Design a free-running guide roller for carbon tape, at the back of a robot's laying head. Distances are from the face of the arm that holds its axle.

1. The axle is steel, 15.8 mm across, and ends at 150 mm. A washer 28 mm across and 4 mm thick is screwed onto that end and keeps the roller on.
2. The roller must turn freely between arm and washer.
3. Tape 25 mm wide runs centred at 62 mm from the arm, and touches the roller 42 mm from the axle's centre.
4. The tape presses with up to 200 N and moves at 0.8 m/s.
5. The tape must not slip off either end, nor touch the washer or its screw.
6. No lubricant.
7. 30 a year.

The tape's line gives the drum's diameter, 84 mm. Turned from acetal rod, the roller slides on its steel axle without grease. The bore is 16 mm, 0.2 mm over the axle. At 0.8 m/s it makes about 180 rpm, and 200 N over 15.8 × 149 mm is under 0.1 MPa.

The roller is 152 mm long, slightly more than the axle, so that the washer sits partly inside it. A recess 3 mm deep and 59 mm across in the outer end makes room for the 28 mm washer. With 0.5 mm left at the arm, the recess floor stands at 149.5 mm and the washer at 150. The roller so has 1 mm of end play in all.

Flanges 98 mm across and 6 mm wide stand 7 mm above the drum at both ends. The drum between them is 140 mm wide, which leaves the tape ample room to wander without touching a flange.

The part in CadQuery (millimetres):

```python
"""Rear roller. z = 0 is its end at the arm, 0.5 mm off the arm's face at mid-play; z runs toward the washer."""

import cadquery as cq

LEAD_IN = 0.5
REAR_DRUM = 84
LONG_ROLLER = 152

flange = 98
drum = REAR_DRUM
long = LONG_ROLLER

rim = cq.Workplane("XY").circle(flange / 2).extrude(6).edges("%CIRCLE").chamfer(LEAD_IN)

roller = (
    cq.Workplane("XY")
    .circle(drum / 2)
    .extrude(long)
    .union(rim)
    .union(rim.translate((0, 0, long - 6)))
    .faces(">Z")
    .workplane(origin=(0, 0, long))
    .cboreHole(16, drum * 0.7, 3)
)

# Lead-ins at the mouth of the recess and at both ends of the bore
roller = roller.faces(">Z").edges(cq.selectors.RadiusNthSelector(0)).chamfer(LEAD_IN)
roller = roller.edges(cq.selectors.RadiusNthSelector(0)).chamfer(LEAD_IN)

result = roller
```
